This piece frames the top of an oil tank along one long side and carries the bolted cover. 1,000 a year.

Datum: the tank's outer face is y = 0 (outward positive), the sealing face z = 0, mid-length x = 0. The tank's corners are at x = ±495, where equal frames on the short sides meet it.

- Wall: 1.5 steel on y = 0, top edge at z = −62, joined oil-tight.
- Gasket: on the sealing face from y = −2.5 to 9.5.
- Metal stop bar: y = 12 to 37, welded on top.
- Cover bolts: twelve M10 at y = 23, evenly from x = −518 to 518; the end ones are shared with the short sides. Washers of 20 go underneath.
- The cover's lip hangs at y = 49.
- Two lifting hooks pull up underneath at x = ±479, 5 kN each.

A flat face outward and a leg down the wall make an angle, so I take S235 angle, 70 × 45 × 5, sawn and drilled.

The 70 leg lies inside the wall and passes its top edge by 8, which gives the lap for an oil-tight weld. The flange reaches y = 40. That carries the stop bar with 3 mm left for its weld, supports the washers and stays 9 clear of the cover's lip.

The ends are mitred at 45°, so the four sides form one level sealing face. The mitre passes exactly through the corner bolts at x = 518, y = 23. Holes drilled beforehand would be half in each piece and shift with the weld. All twelve, 12 in diameter, are therefore drilled after the frame is welded.

The model, in OpenSCAD:

```openscad
// Long rim.

$fn = 96;

TANK_L = 990;
RIM_H = 70;
RIM_W = 45;
RIM_T = 5;
RIM_OUT = RIM_W - RIM_T;
BOLT_OUT = 23;
LONG_BOLTS = 12;
BOLT_HOLE = 12;
BOLT_X = TANK_L / 2 + BOLT_OUT;
LONG_ROW = [for (k = [0 : LONG_BOLTS - 1]) BOLT_X * (2 * k / (LONG_BOLTS - 1) - 1)];

inner = TANK_L / 2 - RIM_T;
outer = TANK_L / 2 + RIM_OUT;
eps = 0.1;

// L-shaped section, running along x
module angle_bar() {
    rotate([90, 0, 90])
        linear_extrude(height = 2 * (outer + eps), center = true)
            polygon([
                [-RIM_T, 0], [-RIM_T, -RIM_H], [0, -RIM_H],
                [0, -RIM_T], [RIM_OUT, -RIM_T], [RIM_OUT, 0]
            ]);
}

// Plan outline with 45 degree mitres at both ends
module mitred_plan() {
    linear_extrude(height = 2 * (RIM_H + eps), center = true)
        polygon([
            [-inner + eps, -RIM_T - eps], [inner - eps, -RIM_T - eps],
            [outer + eps, RIM_OUT + eps], [-outer - eps, RIM_OUT + eps]
        ]);
}

difference() {
    intersection() {
        angle_bar();
        mitred_plan();
    }
    for (x = LONG_ROW)
        translate([x, BOLT_OUT, -RIM_T - eps])
            cylinder(h = RIM_T + 2 * eps, d = BOLT_HOLE);
}
```
